- Outer side of a swinging carrier that links a drive wheel and a caster on a footpath robot. A second side stands inboard, beyond the drive wheel.
- Datum: the pivot's axis, in side view.
- Pivot tube: 36 mm outside, permanently joined to the part.
- Drive wheel: radius 215, centred 235 behind and 55 above. It must come off sideways past this part.
- Caster pad: 8 mm steel, 165 to 315 ahead, underside 110 above. Its edge butts on the part's inner face.
- Pad rib: 8 mm steel, upright on the pad, 240 ahead and 40 high. Its end is welded to the part's inner face, and it runs across to the second side, so that both sides take the caster's side moment.
- A removable bearing strap lies on the outer face, held by two M10 bolts: one 30 ahead and 85 above, one 6 ahead and 52 above.
- Load: 1,250 N upward from the caster in knocks, up to 300 ahead.
- Wet and salty; 40 a year.

Everything this plate touches meets a flat face or a plain hole, so it is a flat laser-cut profile with no machining. It also serves either side of the robot. S355, 8 mm thick, matches the caster pad for welding. It rusts in wet and salt, so the carrier is painted once it is welded.

The neck over the caster is 52 mm deep, with its lower edge level with the pad's underside, so the pad is welded along its full 150 mm. If this plate took the whole caster load alone, the bend of the neck would see 1,250 N x 175 mm / 3,605 mm³ = 61 MPa. Large radii lead down to the pivot, where the plate is about 60 mm wide and sees 1,250 N x 288 mm / 4,800 mm³ = 75 MPa.

The rear edge is an arc of radius 216 about the wheel's centre. That leaves 1 mm round the tyre, so the wheel passes sideways. About 7 mm of steel remains between the arc and the 36.3 mm tube hole. Two 11 mm holes take the strap's bolts.

The model, in FreeCAD:

```python
"""Rocker arm. It ends outside the drive tyre, so that the wheel passes it."""

import math

import FreeCAD as App
import Part
from FreeCAD import Vector

ARM_T = 8
CLEAR = {3: 3.4, 4: 4.5, 5: 5.5, 6: 6.6, 8: 9, 10: 11, 12: 12.5}
WHEEL_R = 215
PIVOT_X = -235
PIVOT_Z = 160
PIVOT_TUBE_D = 36
CASTER_X = 475
CASTER_H = 270
PAD_L = 150
ARM_AXLE = (-PIVOT_X, WHEEL_R - PIVOT_Z)
STRAP_BOLTS = [(-30, 85), (-6, 52)]


def pierce(shape, d, at):
    holes = [Part.makeCylinder(d / 2, 2 * (ARM_T + 1), Vector(x, y, -ARM_T - 1)) for x, y in at]
    return shape.cut(holes)


def outline(corners):
    """A polygon through (u, v) or (u, v, corner radius)."""
    points = [Vector(c[0], c[1], 0) for c in corners]
    bends = []
    for i, c in enumerate(corners):
        p = points[i]
        if len(c) == 2:
            bends.append([p])
            continue
        r = c[2]
        a = (points[i - 1] - p).normalize()
        b = (points[(i + 1) % len(points)] - p).normalize()
        half = a.getAngle(b) / 2
        setback = r / math.tan(half)
        middle = p + (a + b).normalize() * (r / math.sin(half) - r)
        bends.append([p + a * setback, middle, p + b * setback])
    edges = []
    for bend, following in zip(bends, [*bends[1:], bends[0]]):
        if len(bend) == 3:
            edges.append(Part.Arc(*bend).toShape())
        edges.append(Part.LineSegment(bend[-1], following[0]).toShape())
    return Part.Face(Part.Wire(edges))


def arm_neck(reach):
    """The front of an arm, from its top edge round the tip, which stands so far ahead of the caster's swivel."""
    tip, under = -CASTER_X - reach - PIVOT_X, CASTER_H - PIVOT_Z
    return [(-115, under + 52, 110), (tip, under + 52, 6), (tip, under, 4), (-125, under, 70), (-42, 48, 40)]


part = outline([*arm_neck(PAD_L / 2), (-30, -32, 25), (40, -32), (40, 70)]).extrude(Vector(0, 0, ARM_T))
part = pierce(part, 2 * WHEEL_R + 2, [ARM_AXLE])
part = pierce(part, PIVOT_TUBE_D + 0.3, [(0, 0)])
part = pierce(part, CLEAR[10], STRAP_BOLTS)

result = part
Part.show(result)
```
